This is the lower half of a small one-way air valve on a solvent bottle. It clamps the valve's rubber disc and leads the air down to a standard male Luer lock (ISO 80369-7). Take the seam between the halves as zero. The upper half has a 9.4 mm socket, 3.92 deep, and outside it is 11.1 mm across. At the socket's end lies the disc's rim, 9.2 mm outside, 7.6 inside and 1.4 thick, which needs 20% squeeze to seal.

The joint is permanent and airtight. The disc's centre moves down toward this half and needs free room. Both ends of the valve look alike, so the user must see which way air flows. Fittings alongside leave a radius of 6.6 mm. Expect vapour of water, ethanol, methanol and acetonitrile at 0.3 bar, 4 to 40 °C, a hand torque of 100 N mm, and 5,000 pieces a year.

The squeeze must not depend on whoever joins the halves, so the seam's faces are the stop. A spigot 2.8 long enters the 3.92 socket and leaves 1.12 for the 1.4 rim, which is 20%.

The halves are PP, which stands the vapour and welds ultrasonically. Next to the seam the spigot is 0.2 a side larger than the socket over about 1 mm; that stock melts into the joint. Its end tapers by 0.3 to lead in and leave room for melt. A 7.6 chamber runs through the spigot, so the disc can move down.

The other end is a female Luer, 4.29 at the mouth with 6% taper and two lugs on a 5.9 hub. Six ribs, 12 across, give fingers a grip within the 6.6 radius. A raised arrow shows the flow. Two jaws in the mould form the ribs, the arrow and the underside of the lugs.

The model, in build123d:

```python
"""Valve outlet, drawn upside down: the seam is at z = 0, the spigot points down and the Luer end up."""

from math import radians, tan
from build123d import *

DRAFT = 0.6
SLOPE = tan(radians(DRAFT))
LUER_TAPER = 0.06
LUER_MOUTH = 4.29
LUER_L = 7.8
LUG_D, LUG_W, LUG_T, LUG_RAMP = 7.78, 3, 1.2, 11
WELD_STOCK, WELD_L = 0.2, 1
PILOT_TAPER = 0.3  # the spigot's tapered end leads it in and leaves room for the melt
VALVE_D, BARREL_L, STEP_D, STEP_H = 11.1, 7.7, 8.5, 1.3
HUB_D, VALVE_HALF_L = 5.9, 15.3
VALVE_RIBS, VALVE_FLATS = 6, 12
VALVE_RIB_W, VALVE_RIB_FLANK, VALVE_RIB_Z, VALVE_RIB_RAMP = 2.6, 30, 0.6, 0.7
ARROW_L, ARROW_W, ARROW_STEM, ARROW_RELIEF, ARROW_Z = 2.6, 2, 1, 0.2, 2.9
SPIGOT_D, SPIGOT_H, CHAMBER_D, CHAMBER_L = 9.4, 2.8, 7.6, 6.2
SEAT_BORE = 2.2


def section(points, rounds=()):
    """Half section of a round piece from (radius, height) corners; rounds are (corner, fillet radius)."""
    with BuildSketch(Plane.XZ) as half:
        with BuildLine():
            Polyline(*points, close=True)
        make_face()
        for corner, radius in rounds:
            fillet(half.vertices().sort_by_distance((*corner, 0))[0], radius)
    return half.sketch


def female_luer(mouth):
    """Corners of a female Luer taper that opens upward, from the mouth down."""
    return [(LUER_MOUTH / 2, mouth), ((LUER_MOUTH - LUER_TAPER * LUER_L) / 2, mouth - LUER_L)]


def luer_lugs(hub_d, mouth):
    """The two lugs of a female Luer lock; their undersides rise with the collar's thread."""
    half, thin = LUG_W / 2, LUG_T - LUG_W * tan(radians(LUG_RAMP))
    with BuildPart() as lugs:
        for side in (0, 180):
            with BuildSketch(Plane.XZ.rotated((0, 0, side))):
                Polygon((-half, mouth - LUG_T), (half, mouth - thin), (half, mouth), (-half, mouth), align=None)
            extrude(amount=LUG_D)
        Cylinder(LUG_D / 2, 3 * mouth, mode=Mode.INTERSECT)
        Cylinder(hub_d / 2, 3 * mouth, mode=Mode.SUBTRACT)
    return lugs.part


def weld_spigot(socket_d, length):
    """Corners of a spigot as moulded, from its end at -length up to the seam."""
    r = socket_d / 2
    return [(r - PILOT_TAPER, -length), (r, -WELD_L - WELD_STOCK / 2), (r + WELD_STOCK, WELD_STOCK / 2 - WELD_L), (r + WELD_STOCK, 0)]


def valve_half(arrow_way):
    """Ribbed barrel with a female Luer lock on top; its raised flow arrow points up (+1) or down (-1)."""
    r, flat, step_top = VALVE_D / 2, VALVE_FLATS / 2, BARREL_L + STEP_H
    ramp_top = VALVE_RIB_Z + VALVE_RIB_RAMP
    step_edge, hub_root = (STEP_D / 2, step_top), (HUB_D / 2, step_top)
    roof_corner = (CHAMBER_D / 2 - CHAMBER_L * SLOPE, CHAMBER_L)
    lugs = luer_lugs(HUB_D, VALVE_HALF_L)
    with BuildPart() as rib:
        with BuildSketch(Plane.XY.offset(ramp_top)) as widest, Locations((0, 0.5 - flat)):
            Trapezoid(VALVE_RIB_W + 2 * tan(radians(VALVE_RIB_FLANK)), 1, 90 - VALVE_RIB_FLANK, rotation=180)
        extrude(amount=BARREL_L - ramp_top, taper=DRAFT)
        extrude(widest.sketch, amount=-VALVE_RIB_RAMP)
        chamfer(rib.edges().group_by(Axis.Z)[0].sort_by(Axis.Y)[0], VALVE_RIB_RAMP - 0.05)
    with BuildPart() as half:
        revolve(section([(CHAMBER_D / 2, 0), (r - 0.3, 0), (r, 0.15), (r - BARREL_L * SLOPE, BARREL_L), (STEP_D / 2, BARREL_L),
                         step_edge, hub_root, (HUB_D / 2, VALVE_HALF_L), *female_luer(VALVE_HALF_L),
                         (SEAT_BORE / 2, VALVE_HALF_L - LUER_L), (SEAT_BORE / 2, CHAMBER_L), roof_corner],
                        [(step_edge, 0.5), (hub_root, 0.6), (roof_corner, 0.5)]), Axis.Z)
        add(lugs)
        with PolarLocations(0, VALVE_RIBS):
            add(rib.part)
        with BuildSketch(Plane.XZ.offset(r)), Locations(Pos(0, ARROW_Z) * Rot(Z=90 * arrow_way)):
            tip, stem, barb = ARROW_L / 2, ARROW_STEM / 2, ARROW_W / 2
            neck = tip - barb
            Polygon((-tip, -stem), (neck, -stem), (neck, -barb), (tip, 0), (neck, barb), (neck, stem), (-tip, stem), align=None)
        extrude(amount=flat - r + ARROW_RELIEF)
    return half.part


shell = valve_half(1)
with BuildPart() as outlet:
    add(shell)
    revolve(section([(CHAMBER_D / 2, 0), (CHAMBER_D / 2, -SPIGOT_H),  # the spigot's end clamps the disc's rim
                     *weld_spigot(SPIGOT_D, SPIGOT_H)]), Axis.Z)

result = outlet.part
```
